- Purpose: first gear of a small servo, carried by the motor's own shaft.
- Heights from the motor's mounting face: a 4 mm boss ends at 0.8 mm, the shaft ends at 4.4 mm, and a fixed ceiling stands at 4.7 mm.
- The shaft is plain, 1.0 mm in diameter, without a flat.
- Mating wheel: 27 teeth, module 0.3, shift -0.5, 20 degrees, soft steel, from 3.5 to 4.3 mm, at 5.25 mm between centres. The ratio is 3.375 to 1.
- It turns at up to 17,000 rpm and gives 17.6 mN m at stall.
- Greased, in a closed gear room.
- Quantity: 30,000 a year.

The ratio sets 8 teeth. A shift of 0.5 matches the wheel's -0.5 and thickens the roots. The root circle is then 1.95 mm, which leaves 0.48 mm of wall round the shaft.

With no flat to drive on, the pinion must hold by its press fit. Its bore is 0.987 mm, 0.013 mm tight. Stall puts 17.6 / 0.5 = 35 N on the bore's surface. The mating face is only 0.8 mm wide, but I make the pinion 2.3 mm long for grip. That gives 7.2 mm² of surface, so a pressure of about 32 MPa is enough at a friction of 0.15.

Brass C360 turns, reams and hobs quickly at this size. It also runs well against the steel wheel. The blank is turned from bar, reamed and hobbed over its full length, with no shoulder in the hob's way.

The model, in CadQuery:

```python
"""Motor pinion. Its lower end is at z = 0, which stands 2.1 mm above the motor's mounting face; its top is flush with the shaft's end."""

import math
import cadquery as cq

PRESSURE_ANGLE = 20
SMALL_TEETH = dict(module=0.3, count=8, shift=0.5, tip_d=3.18, backlash=0.01)
MOTOR_PINION_L = 2.3
MOTOR_SHAFT_D = 1.0
PINION_GRIP = 0.013


def polar(radius, angle):
    return radius * math.cos(angle), radius * math.sin(angle)


def root_d(module, count, shift):
    return module * (count - 2.5 + 2 * shift)


def gear_profile(module, count, shift, tip_d, backlash):
    """Involute spur teeth, with a tooth on +X."""
    alpha = math.radians(PRESSURE_ANGLE)
    pitch_r = module * count / 2
    base_r, tip_r, foot_r = pitch_r * math.cos(alpha), tip_d / 2, root_d(module, count, shift) / 2
    thickness = module * (math.pi / 2 + 2 * shift * math.tan(alpha)) - backlash

    def half_angle(r):
        pressure = math.acos(min(1, base_r / r))
        return thickness / (2 * pitch_r) + math.tan(alpha) - alpha - math.tan(pressure) + pressure

    def on(r, side, turn):
        return polar(r, turn + side * half_angle(r))

    step = 2 * math.pi / count
    middle_r = (base_r + tip_r) / 2
    profile = cq.Workplane("XY").moveTo(*on(foot_r, -1, 0))
    for k in range(count):
        turn = k * step
        profile = (
            profile.lineTo(*on(base_r, -1, turn))
            .threePointArc(on(middle_r, -1, turn), on(tip_r, -1, turn))
            .threePointArc(on(tip_r, 0, turn), on(tip_r, 1, turn))
            .threePointArc(on(middle_r, 1, turn), on(base_r, 1, turn))
            .lineTo(*on(foot_r, 1, turn))
            .threePointArc(on(foot_r, 0, turn + step / 2), on(foot_r, -1, turn + step))
        )
    return profile.close()


result = (
    gear_profile(**SMALL_TEETH)
    .extrude(MOTOR_PINION_L)
    .faces(">Z")
    .workplane(origin=(0, 0, 0))
    .hole(MOTOR_SHAFT_D - PINION_GRIP)
)
```
